This plate turns with a scooter's crankshaft and backs up six centrifugal rollers. Depths run from its clamped back face toward the rollers.

- Shaft 15 mm. A 24 mm shoulder and a 23.95 mm sleeve clamp the plate with 20 kN; it carries 10 N m.
- Rollers 18 × 14 mm, 37.5 degrees either side of three guides spaced 120 degrees. Centres move from radius 27.8, depth 23.9, to radius 36.2, depth 28.7. Each presses with 300 N.
- A 40.6 mm hub comes up to depth 7.3.
- Past the rollers, ledges lie at depth 23.6; roller wear brings them 1.1 mm closer.
- Guides, 7.5 mm tall, ride on ribs whose ends retreat to depth 14.0. Each has a 2.7 mm groove with its floor 7.6 mm wide at radius 32.8 and 11 mm from radius 36.8, opening 0.5 degrees per side. They go on by hand and must not fall off.

It runs dry at up to 130 °C. Make 100,000 a year.

The roller centres move about 8.3 mm out and 4.8 mm deeper, so the ramps slope 30 degrees. Clamp pressure is about 74 MPa at up to 130 °C, where cast aluminium would creep. I press the plate from 2.5 mm 16MnCr5 sheet and case harden it against wear. Friction at the shoulder carries 20 kN × 0.12 × 10 mm = 24 N m.

The flat centre has a 15.2 mm hole and a cup with a 70-degree wall that clears the hub. Six flat ramps follow. The rollers' last contact is at radius 40.7 mm, and a rim beyond about 43.5 mm would meet the ledges once the rollers wear, so the diameter is 86.5 mm.

Three raised seats, 23.5 mm deep, hold the guides about 4.5 mm clear of the ribs' ends at full travel. Their notches are 0.06 mm narrower than the guides' grooves, enough to grip after a push by hand. Three more notches remove steel that no roller touches.

The part in CadQuery (millimetres):

```python
"""Ramp plate."""

import cadquery as cq
from math import atan2, cos, degrees, hypot, radians, sin, tan

RIBS = (0, 120, 240)
TRACK_ANGLE = 37.5
TRACKS = [rib + side * TRACK_ANGLE for rib in RIBS for side in (-1, 1)]
SLIDE_DRAFT = 0.5
EDGE = 0.5
PLATE_D, PLATE_T, SHAFT_HOLE = 86.5, 2.5, 15.2  # the hole goes on the 15 mm crankshaft; the rim is trimmed to clear the ledges past the rollers
CUP_R, CUP_ANGLE, CUP_FOOT, CUP_LIP = 20.3, 70, 3, 4.5
RAMP_ANGLE, RAMP_R, RAMP_Z, VALLEY = 30, 30.5, 15, 15
SEAT_Z, SEAT_ANGLE, SEAT_W, SEAT_TIP, SEAT_KNEE = 23.5, 62, 24, 19.5, 39
SEAT_NOSE, SEAT_BEND, SEAT_EDGE, SEAT_ROOT = 5, 20, 5.5, 3
NOTCH_R, NOTCH_FOOT, NOTCH_KNEE, NOTCH_W, NOTCH_FLARE, NOTCH_ROUND, TIP_ROUND = 30, 4, 33.5, 11, 13, 4, 2
GUIDE_R = 34.8
GUIDE_ROUND = 2
GROOVE_BACK = 2
GROOVE_KNEE = 2
GROOVE_NOSE_W = 7.6
GROOVE_W = 11
GUIDE_GRIP, MOUTH_ROUND = 0.06, 1  # a thumb pushes it into a plain notch, which springs its legs in by this much; at work the rib traps it there


def slope(angle):
    return tan(radians(angle))


def radius(point):
    return hypot(point.x, point.y)


def heading(point):
    return degrees(atan2(point.y, point.x))


def both_sides(half):
    return [(x, -y) for x, y in half] + half[::-1]


def ramp_plane(angle, depth):
    return cq.Plane(
        cq.Location((0, 0, 0), (0, 0, 1), angle)
        * cq.Location((RAMP_R, 0, RAMP_Z))
        * cq.Location((0, 0, 0), (0, 1, 0), -RAMP_ANGLE)
        * cq.Location((0, 0, -depth))
    )


def seat_plan(z, spread):
    """The seat's rounded outline at height z, grown by the spread."""
    flank = atan2(SEAT_W / 2, SEAT_KNEE - SEAT_TIP)
    nose_x, nose_r = SEAT_TIP + SEAT_NOSE / sin(flank), SEAT_NOSE + spread
    bend_x, bend_y, bend_r = SEAT_KNEE + SEAT_BEND * tan(flank / 2), SEAT_W / 2 - SEAT_BEND, SEAT_BEND + spread
    back, side = SEAT_KNEE + SEAT_BEND + spread, SEAT_W / 2 + spread
    nose_end = (nose_x - nose_r * sin(flank), nose_r * cos(flank))
    bend_start = (bend_x - bend_r * sin(flank), bend_y + bend_r * cos(flank))
    bend_mid = (bend_x - bend_r * sin(flank / 2), bend_y + bend_r * cos(flank / 2))
    return (
        cq.Workplane("XY", origin=(0, 0, z))
        .moveTo(back, -side)
        .lineTo(bend_x, -side)
        .threePointArc((bend_mid[0], -bend_mid[1]), (bend_start[0], -bend_start[1]))
        .lineTo(nose_end[0], -nose_end[1])
        .threePointArc((nose_x - nose_r, 0), nose_end)
        .lineTo(*bend_start)
        .threePointArc(bend_mid, (bend_x, side))
        .lineTo(back, side)
        .close()
        .val()
    )


def seat_form(depth):
    """The raised pad that carries a guide."""
    height = SEAT_Z - 2 * PLATE_T
    top = -depth * slope(SEAT_ANGLE / 2)
    foot = top + height * slope(90 - SEAT_ANGLE)
    pad = cq.Solid.makeLoft([seat_plan(2 * PLATE_T - depth, foot), seat_plan(SEAT_Z - depth, top)], True)
    return cq.Workplane(obj=pad).faces(">Z").edges("not >X").fillet(SEAT_EDGE - depth)


def plate_form(depth):
    """A sixth of all that lies under the plate's roller side (depth 0) or under its back (depth PLATE_T)."""
    reach, low, high = PLATE_D / 2 + EDGE, -2 * PLATE_T, SEAT_Z + 2 * PLATE_T
    cup_r, floor = CUP_R + depth * slope(CUP_ANGLE / 2), PLATE_T - depth

    # the room over two neighbouring ramps
    bowl = cq.Workplane("XY").box(4 * reach, 4 * reach, 4 * reach)
    for angle in TRACKS[1:3]:
        bowl = bowl.intersect(
            cq.Workplane(ramp_plane(angle, depth)).box(8 * reach, 8 * reach, 8 * reach, centered=(True, True, False))
        )
    bowl = bowl.edges(cq.selectors.NearestToPointSelector((0, 0, 0))).fillet(VALLEY + depth)

    sector = (
        cq.Workplane("XZ")
        .polyline([(SEAT_TIP, low), (reach, low), (reach, high), (SEAT_TIP, high)])
        .close()
        .revolve(60, (0, 0, 0), (0, 1, 0))
    )
    form = sector.cut(bowl).union(seat_form(depth).intersect(sector))

    # the root, where the seat's flank meets the ramp
    ramp = ramp_plane(TRACKS[1], depth)

    def is_root(edge):
        p = edge.positionAt(0.5)
        return (
            CUP_R < radius(p) < PLATE_D / 2
            and p.y > 1
            and heading(p) < TRACK_ANGLE
            and abs(ramp.toLocalCoords(p).z) < 0.01
        )

    form = form.edges().filter(is_root).fillet(SEAT_ROOT + depth)

    hub = (
        cq.Workplane("XZ")
        .polyline([(0, low), (cup_r, low), (cup_r, floor), (0, floor)])
        .close()
        .revolve(60, (0, 0, 0), (0, 1, 0))
    )
    # the cup that clears the hub
    cup = (
        cq.Workplane("XZ")
        .polyline([(0, floor), (cup_r, floor), (cup_r + high / slope(CUP_ANGLE), floor + high), (0, floor + high)])
        .close()
        .revolve(60, (0, 0, 0), (0, 1, 0))
    )
    form = form.union(hub).cut(cup)

    def is_lip(edge):
        p = edge.positionAt(0.5)
        wall = cup_r + (p.z - floor) / slope(CUP_ANGLE)
        return p.z > 2 * PLATE_T and 0.1 < heading(p) < 59.9 and abs(radius(p) - wall) < 0.01

    form = form.edges().filter(is_lip).fillet(CUP_LIP - depth)
    return form.edges("%CIRCLE").filter(lambda e: abs(e.positionAt(0.5).z - floor) < 0.1).fillet(CUP_FOOT + depth)


def sixfold(sixth):
    third = sixth.mirror("XZ", union=True)
    whole = third
    for angle in (120, 240):
        whole = whole.union(third.rotate((0, 0, 0), (0, 0, 1), angle))
    return whole


# takes out steel between two ramps, where no roller touches
rim = PLATE_D / 2 + EDGE
mouth = NOTCH_W / 2 + (rim - NOTCH_KNEE) * slope(NOTCH_FLARE)
notch = (
    cq.Workplane("XY", origin=(0, 0, -SEAT_Z))
    .polyline(both_sides([(NOTCH_R, NOTCH_FOOT / 2), (NOTCH_KNEE, NOTCH_W / 2), (rim, mouth)]))
    .close()
    .extrude(3 * SEAT_Z)
    .edges("|Z and (not >X)")
    .fillet(NOTCH_ROUND)
    .rotate((0, 0, 0), (0, 0, 1), 60)
)

# the plate's notch for a guide: the floor of the guide's groove, less the grip
end, side = rim - GUIDE_R, (GROOVE_W - GUIDE_GRIP) / 2
groove = (
    cq.Workplane("XY", origin=(GUIDE_R, 0, -SEAT_Z))
    .polyline(
        both_sides(
            [
                (-GROOVE_BACK, (GROOVE_NOSE_W - GUIDE_GRIP) / 2),
                (GROOVE_KNEE, side),
                (end, side + (end - GROOVE_KNEE) * slope(SLIDE_DRAFT)),
            ]
        )
    )
    .close()
    .extrude(3 * SEAT_Z)
    .edges("|Z and (not >X)")
    .fillet(GUIDE_ROUND)
)

outline = (
    cq.Workplane("XY", origin=(0, 0, -SEAT_Z))
    .circle(PLATE_D / 2)
    .circle(SHAFT_HOLE / 2)
    .extrude(3 * SEAT_Z)
    .cut(notch)
    .cut(groove)
)
outline = (
    outline.edges("|Z")
    .filter(lambda e: radius(e.Center()) > SEAT_KNEE and e.Center().y > SEAT_W / 2)
    .fillet(TIP_ROUND)
)
outline = outline.edges("|Z").edges(">X").fillet(MOUTH_ROUND)

sixth = plate_form(0).intersect(outline).cut(plate_form(PLATE_T))

result = sixfold(sixth)
```
